Two of these feed liquid into a sliding valve, one for isocyanate and one for resin, both at 70 bar. Each presses on the flank of a slide hardened to 50 HRC and must seal while the slide moves.

Datum: the slide's flank, on the seal's centreline. The housing has a 6 mm pocket whose floor is 5.5 mm from the flank; a 2.5 mm inlet opens in that floor. The first 1.25 mm next to the flank is a wider recess, filled with purge air at 6 bar. It is 15 mm across, its centre lies up to 2.05 mm from the seal's, and an O-ring of 12 mm bore and 1.5 mm cord lies against its wall. An O-ring of 3 mm bore and 1.5 mm cord lies on the pocket's floor.

The slide's port is 2.1 mm across. It moves from 4 mm off the centreline to exactly on it. Liquid and purge air must never meet through the port. Drag from both seals together may reach 135 N. We need 40 a year.

The port must be fully covered at some point between air and liquid, so the sealing land has to be wider than the port's 2.1 mm. With a 2 mm bore and a 7 mm face the land is 2.5 mm wide, 0.4 mm to spare.

Pressure behind the stem pushes the seal on the slide. On the 6 mm pocket this is 25.1 mm² × 7 MPa = 176 N. At an assumed friction of 0.3, two seals drag 106 N. A stem as wide as the 7.4 mm head would give 279 N each and 167 N of drag, too much. Hence the step: a head 1 mm thick, which fits in the recess, and a 5.94 mm stem. The head reaches 2.05 + 3.7 = 5.75 mm from the recess's centre; the O-ring there, squeezed to 1.25 mm, begins at about 5.8 mm, so the head can't grow.

The length of 4.3 mm leaves 1.2 mm for the 1.5 mm O-ring, which also presses the seal on before pressure comes.

It is turned from 420 stainless, hardened to 52 HRC, then ground on face and stem.

CAD program (build123d, mm):

```python
"""Side seal."""

from build123d import *

CUT = Mode.SUBTRACT


class Via(tuple):
    """A point of an outline that an arc runs through, between its two neighbours."""


SEAL_LENGTH = 4.3
SEAL_STEM, SEAL_FACE_R = 6, 3.5  # 70 bar on the stem presses a side seal on the slide with 176 N


def outline(points):
    """A closed sketch through corners (u, v), rounded corners (u, v, radius) and arcs."""
    count = len(points)
    with BuildSketch(mode=Mode.PRIVATE) as sketch:
        with BuildLine():
            for k, point in enumerate(points):
                after = points[(k + 1) % count]
                if isinstance(point, Via):
                    ThreePointArc(points[k - 1][:2], tuple(point), after[:2])
                elif not isinstance(after, Via):
                    Line(point[:2], after[:2])
        make_face()
        for point in points:
            if len(point) == 3:
                fillet(sketch.vertices().sort_by_distance((*point[:2], 0))[0], point[2])
    return sketch.sketch


def spin(axis, profile, mode=Mode.ADD):
    """Revolves a profile of (radius, place along the axis)."""
    plane = {"X": Plane.YX, "Y": Plane.XY, "Z": Plane.XZ}[axis]
    revolve(plane * outline(profile), getattr(Axis, axis), mode=mode)


def drill(holes):
    cutters = []
    for hole in holes:
        r = hole.d / 2
        mouth = [(r, 0)]
        if hole.sink:
            mouth = [(hole.sink / 2, 0), (r, hole.sink / 2 - r)]
        if hole.tap:
            mouth = [(hole.tap / 2, 0), (hole.tap / 2, hole.tap_depth)] + [(r, hole.tap_depth)] * hole.blind
        end = [(r, hole.depth)] * (hole.blind or not hole.tap) + [(0, hole.depth + hole.blind * 0.6 * r)]
        if hole.blind and hole.ream:  # the drill goes ahead of the reamer
            end[1:] = [(r - 0.1, hole.depth), (r - 0.1, hole.depth + 0.5), (0, hole.depth + 0.5 + 0.6 * (r - 0.1))]
        section = Face(Wire.make_polygon([(u, 0, v) for u, v in [(0, 0), *mouth, *end]]))
        cutters.append(Plane(hole.at, z_dir=hole.along) * Solid.revolve(section, 360, Axis.Z))
    if cutters:
        add(cutters, mode=CUT)


STEM_R, SEAL_HEAD = SEAL_STEM / 2 - 0.03, 1
SIDE_SEAL_PROFILE = [(1, 0), (SEAL_FACE_R, 0), (SEAL_FACE_R + 0.2, 0.2), (SEAL_FACE_R + 0.2, SEAL_HEAD), (STEM_R, SEAL_HEAD), (STEM_R, SEAL_LENGTH - 0.3), (STEM_R - 0.2, SEAL_LENGTH), (1, SEAL_LENGTH)]
axis = "Z"
profile = SIDE_SEAL_PROFILE
holes = ()

with BuildPart() as piece:
    spin(axis, profile)
    drill(holes)

result = piece.part
```
